Each driven wheel of a cleaning robot hangs on an arm, and a coil spring presses the arm's tail down. This part holds the spring's upper end; 100 are needed a year. Heights count from the base plate's top face, lengths rearward from the wheel axis. The spring, 30 mm across, and the M6 buffer inside it bear at a height of 129 mm, 51 mm behind the axis. The 6 mm base plate has an opening here that ends at 88 mm and reaches at least 24 mm to either side of the spring's middle. A pad screwed under the plate bridges it, with two 6.6 mm holes at 54 mm, 28 mm apart across the machine. Between these a lower M6 buffer must stand at height 0. The tail moves between the two buffers and reaches back to 77 mm. The worst load is 1,000 N upward at the spring.

The tail moves between spring and base, so the seat must reach round behind it: a C, open to the front. A strip of S235, 6 mm thick and 44 mm wide, is laser cut, bent twice, tapped and zinc plated.

The upright's inner face is at 80 mm. That leaves 3 mm to the tail at its rearmost and 2 mm from the outer face to the edge of the opening. The 1,000 N acts 32 mm from the upright's middle, so bending gives 1,000 x 32 / 264 = 121 MPa, about half the yield of S235.

The foot lies inside the opening, flush with the base plate's top. It has three M6 threads in a row: the outer two take screws through the pad, the middle one the lower buffer. The upper arm has one 6.6 mm hole for the upper buffer's screw. The inside bends have a radius of 6 mm, equal to the thickness.

CAD program (CadQuery, mm):

```python
"""Spring seat."""

import cadquery as cq

BASE_Z = 96
BASE_T = 6
BASE_TOP = BASE_Z + BASE_T
BUFFER_H = 25
BUFFER_GAP = 20
SPRING_X, SPRING_TOP_X, TAIL_T = 54, 51, 14  # the tail swings forward as it rises
TAIL_TOP = BASE_TOP + BUFFER_H + BUFFER_GAP + TAIL_T
SEAT_Z = TAIL_TOP + 2 * BUFFER_H + BUFFER_GAP
SEAT_T, SEAT_W, SEAT_FOOT, SEAT_WEB, SEAT_PITCH = 6, 44, 42, 83, 28
CLEAR = {3: 3.4, 4: 4.5, 5: 5.5, 6: 6.6, 8: 9}

SEAT_H = SEAT_Z - BASE_TOP
WEB_IN, WEB_OUT = SEAT_WEB - SEAT_T / 2, SEAT_WEB + SEAT_T / 2
BEND_X = WEB_IN - SEAT_T

# Sheet bent along y, with inside radii of one thickness
seat = (
    cq.Workplane("XZ")
    .moveTo(SPRING_TOP_X - 20, SEAT_H + SEAT_T)
    .lineTo(BEND_X, SEAT_H + SEAT_T)
    .tangentArcPoint((WEB_OUT, SEAT_H - SEAT_T), relative=False)
    .lineTo(WEB_OUT, SEAT_T)
    .tangentArcPoint((BEND_X, -SEAT_T), relative=False)
    .lineTo(SEAT_FOOT, -SEAT_T)
    .lineTo(SEAT_FOOT, 0)
    .lineTo(BEND_X, 0)
    .tangentArcPoint((WEB_IN, SEAT_T), relative=False)
    .lineTo(WEB_IN, SEAT_H - SEAT_T)
    .tangentArcPoint((BEND_X, SEAT_H), relative=False)
    .lineTo(SPRING_TOP_X - 20, SEAT_H)
    .close()
    .extrude(SEAT_W / 2, both=True)
)

top_hole = (
    cq.Workplane("XY", origin=(0, 0, SEAT_H))
    .center(SPRING_TOP_X, 0)
    .circle(CLEAR[6] / 2)
    .extrude(SEAT_T)
)
foot_holes = (
    cq.Workplane("XY", origin=(0, 0, -SEAT_T))
    .pushPoints([(SPRING_X, y) for y in (0, -SEAT_PITCH / 2, SEAT_PITCH / 2)])
    .circle(6 / 2)
    .extrude(SEAT_T)
)

result = seat.cut(top_hole).cut(foot_holes)
```
